- Needed: 2,000 a year, for a small drone flown in sunlight.
- It holds the battery on the deck and comes off by hand for each change, one way round only.
- Datum: centre of the deck's top, z up, front toward -y.
- Cell: 68 x 25 x 5.5 mm, 19 g, long side along y, underside at z = 1.8. A pad pushes it up with 7 N. Its leads leave at the rear, at x = ±10.4.
- Deck: 1.5 mm thick. Windows at x = ±10.7 to ±17.7, y = -0.5 to 12.1. From them slots at x = ±13.3 to ±15.1 run forward to y = -17.6. Sprung detents stand 0.7 mm into the slots near y = -2.
- Propellers sweep 55 mm circles about (±32.5, ±56.3); stay outside them when closed.
- Load: 4.3 N down in a hard landing.

The cell has to be shut in lightly and let out often, so one moulded ASA piece is lid, guide and lock.

Its plate is 73 x 30 mm and 1.5 mm thick. Corners cut by 7 mm keep it nearly 4 mm outside the propellers' circles. Windows save mass and leave an X of ribs. The pad presses the cell against the plate; its 7 N exceeds the 4.3 N landing load. Cheeks leave about 0.8 mm beside the cell, and end tabs 0.5 mm at each end. The tabs are 16 mm wide, so the leads pass beside the rear one.

On each side a hook 10 mm long drops through its window and slides 12.4 mm forward under the deck, past the detent. The front tab ends 0.3 mm above the deck, because it slides over it. A keel ahead of each hook lengthens the guide and stops the cover going on backwards. Hooks and cheeks undercut the pull, so the mould has a slide at each side.

The part in CadQuery (millimetres):

```python
"""Battery cover."""

import math
import cadquery as cq

PLAY = 0.3  # between moulded pieces
DRAFT = 1
FINE_DRAFT = 0.6
GUIDE = 0.1  # on each side of what is guided
SEAT = 0.05  # where a sprung catch bears
LEAD_IN = 0.3
DETENT, DETENT_ON, DETENT_LAND, DETENT_OFF = 0.7, 1.4, 0.2, 0.5  # its height and lengths: 27 degrees on, 55 off
ROOT_R = 0.5  # at the roots of springs and walls
SHELL_T = 1.5
DECK_KEY_Y = -0.5
CELL_T = 5.5
CELL_Z = 1.8
COVER_W, COVER_L, COVER_CORNER, COVER_RIM = 30, 73, 7, 6
COVER_TOP = CELL_Z + CELL_T + SHELL_T
END_WINDOW_APEX, END_WINDOW_KNEE, END_WINDOW_CORNER = 10.7, 23.5, 3.5
SIDE_WINDOW_X, SIDE_WINDOW_SHORT, SIDE_WINDOW_LONG = 3, 4.3, 12.7
SKIRT_T, SKIRT_H, TAB_T = 1.6, 3, 2
CHEEK_TOP, CHEEK_FOOT = (-25, 11), (-13, 3)
FRONT_TAB_H = COVER_TOP - PLAY  # it slides over the deck
SEAM_X, SEAM = 2, 0.3
REAR_TAB_H = 5.5  # the battery leads pass beside it
FLANGE_OUT, FLANGE_T, SOLE_T = 2.3, 1.2, 0.9
COVER_HOOK_L = 10
KEEL_Y, KEEL_L = -17.5, 2.5  # a keel ahead of each hook lengthens its guide, and lets the cover on one way only


def mirrored(half):
    """The corners of an outline that is symmetric about the x axis."""
    return [(x, -y) for x, y in reversed(half) if y] + list(half)


def slope(angle):
    return math.tan(math.radians(angle))


HOOK_STANDS = DETENT_ON + DETENT_LAND + DETENT_OFF * (1 - GUIDE / DETENT) + SEAT
COVER_HOOK_Y = DECK_KEY_Y - HOOK_STANDS - COVER_HOOK_L


def cheek_face(z):
    """The inside of a cheek of the cover, z from the deck's top."""
    return COVER_W / 2 - SKIRT_T - z * slope(FINE_DRAFT)


x, y, under = COVER_W / 2, COVER_L / 2, COVER_TOP - SHELL_T
wall, window, catch = cheek_face(COVER_TOP) - ROOT_R, x - COVER_RIM, -SHELL_T

plate = cq.Sketch().rect(COVER_W, COVER_L).vertices().chamfer(COVER_CORNER)
cover = cq.Workplane("XY", origin=(0, 0, under)).placeSketch(plate).extrude(SHELL_T, taper=DRAFT)

end = y - COVER_RIM
end_window = mirrored([(END_WINDOW_APEX, 0), (END_WINDOW_KNEE, window), (end - END_WINDOW_CORNER, window), (end, window - END_WINDOW_CORNER)])
side_window = mirrored([(SIDE_WINDOW_X, SIDE_WINDOW_SHORT), (window, SIDE_WINDOW_LONG)])
for corners, turns in ((end_window, (90, 270)), (side_window, (0, 180))):
    opening = cq.Workplane("XY", origin=(0, 0, under)).polyline(corners).close().extrude(SHELL_T)
    for turn in turns:
        cover = cover.cut(opening.rotate((0, 0, 0), (0, 0, 1), turn))

# one side, then its mirror image
skirt, run = COVER_TOP - SKIRT_H, y - COVER_CORNER
side = (  # skirt and cheek
    cq.Workplane("YZ", origin=(wall, 0, 0))
    .polyline([(-run, under), (-run, skirt), (CHEEK_TOP[0], skirt), (CHEEK_FOOT[0], CELL_Z), (CHEEK_FOOT[0], PLAY), (CHEEK_FOOT[1], PLAY), (CHEEK_FOOT[1], CELL_Z),
               (CHEEK_TOP[1], skirt), (run, skirt), (run, under)])
    .close()
    .extrude(x - wall)
)
toe = (  # the toe that carries the keel
    cq.Workplane("YZ", origin=(wall, 0, 0))
    .moveTo(KEEL_Y, PLAY)
    .rect(CHEEK_FOOT[0] - KEEL_Y, skirt - PLAY, centered=False)
    .extrude(x - wall)
)
sole = (  # the sole over the deck
    cq.Workplane("XZ", origin=(0, CHEEK_FOOT[0], 0))
    .polyline([(x, PLAY), (x + FLANGE_OUT, PLAY), (x + FLANGE_OUT, PLAY + SOLE_T), (x, CELL_Z)])
    .close()
    .extrude(CHEEK_FOOT[0] - CHEEK_FOOT[1])
)
hook = (  # the hook, which the pad draws up against the deck
    cq.Workplane("XZ", origin=(0, COVER_HOOK_Y, 0))
    .polyline([(wall, PLAY), (wall, catch - FLANGE_T), (x + FLANGE_OUT, catch - FLANGE_T), (x + FLANGE_OUT, catch), (x, catch), (x, PLAY)])
    .close()
    .extrude(-COVER_HOOK_L)
)
keel = (
    cq.Workplane("XZ", origin=(0, KEEL_Y, 0))
    .polyline([(wall, PLAY), (x - SKIRT_T, catch + 2 * LEAD_IN), (x - SKIRT_T + LEAD_IN, catch), (x - LEAD_IN, catch), (x, catch + 2 * LEAD_IN), (x, PLAY)])
    .close()
    .extrude(-KEEL_L)
)
low = catch - FLANGE_T
inside = (  # the cell passes freely between the two
    cq.Workplane("XZ", origin=(0, y, 0))
    .polyline([(0, low), (cheek_face(low), low), (cheek_face(under), under), (0, under)])
    .close()
    .extrude(COVER_L)
    .edges("|Y").edges(">Z").edges(">X")
    .fillet(ROOT_R)
)
side = side.union(toe).union(sole).union(hook).union(keel).cut(inside)
cover = cover.union(side).union(side.mirror("YZ"))

for way, height in ((-1, FRONT_TAB_H), (1, REAR_TAB_H)):  # end tabs
    tab = (
        cq.Workplane("XY", origin=(0, way * (y - TAB_T / 2), under))
        .rect(COVER_W - 2 * COVER_CORNER, TAB_T)
        .extrude(SHELL_T - height, taper=DRAFT)
        .edges("|X").edges("<Z")
        .chamfer(1.5 * LEAD_IN)
    )
    cover = cover.union(tab)

seam = (  # the seam down the front tab
    cq.Workplane("XY", origin=(SEAM_X, -y, under))
    .polygon(4, 2 * SEAM)
    .extrude(FRONT_TAB_H, both=True)
)
result = cover.cut(seam)
```
